At the plus end of a three-cell battery pack for an indoor robot car, a 7 mm wide metal strip is welded across the raised caps, while the surrounding can rims are at the minus potential of 3.7 V cells that can deliver a dangerous short-circuit current. Something has to keep strip and rims apart for the life of the pack. The cells are 18.4 mm in diameter in a straight row at 18.6 mm pitch, measured from the middle one, with caps 8 mm across that stand 0.3 mm proud; we build 30 packs a year. At one end of the row the strip has a 3 mm wide tab for the lead, which runs out over the can's rim to 31 mm from the middle cell.

If the strip is pressed or bent onto a rim, the cell is shorted, so the rims need a tough layer and not just an air gap. Fish paper is made for this, and a self-adhesive sheet stays in place while the strip is welded.

At 0.3 mm it is as thick as the caps are high, so the strip lies flat on both and the welds aren't strained. Three 10 mm holes leave 1 mm round each cap, enough to place it by hand and keep the paper off the weld.

One piece with round ends, 55.4 x 18.2 mm, covers all three cells. Separate rings would have to be centred one by one and would leave the joints between cells open. Centred, the outline stays 0.1 mm inside the row of cans, so no edge sticks out to catch as the pack slides into its case. The holes alone would let it sit 0.9 mm out, so it is lined up by the cans' edges before it is pressed down. It is laser cut, with no die.

The paper alone doesn't guard the can's edge under the strip's tab. It ends 27.7 mm from the middle cell, the can at 27.8 mm and the tab at 31 mm, so a pull on the lead could bend the tab onto the can and short the cell. Before the strip is welded, polyimide tape 10 mm wide is therefore stuck on under the tab, from 3 mm in on the paper, over the can's edge and 5 mm down its side. The tab reaches 3.2 mm past the edge, so even bent flat against the can it lies on tape, with 3.5 mm to spare on each side. The tape stands the heat when the lead is soldered on, and at about 0.06 mm it hardly lifts the tab and lies close round the can as the pack slides in. It is cut from a roll at assembly, so the model below has only the paper.

CAD program (CadQuery, mm):

```python
"""Cell insulator."""

import cadquery as cq

CELL_CAP = 0.3
CELL_PITCH = 18.6
CELL_ROW = (-CELL_PITCH, 0, CELL_PITCH)
RING_D, RING_HOLE = 18.2, 10  # fish paper between the cans' rims and the plus strip

result = (
    cq.Workplane("XY")
    .slot2D(2 * CELL_PITCH + RING_D, RING_D)  # ends inside the can's edge; polyimide tape covers that edge under the strip's tab
    .pushPoints([(x, 0) for x in CELL_ROW])
    .circle(RING_HOLE / 2)
    .extrude(CELL_CAP)
)
```
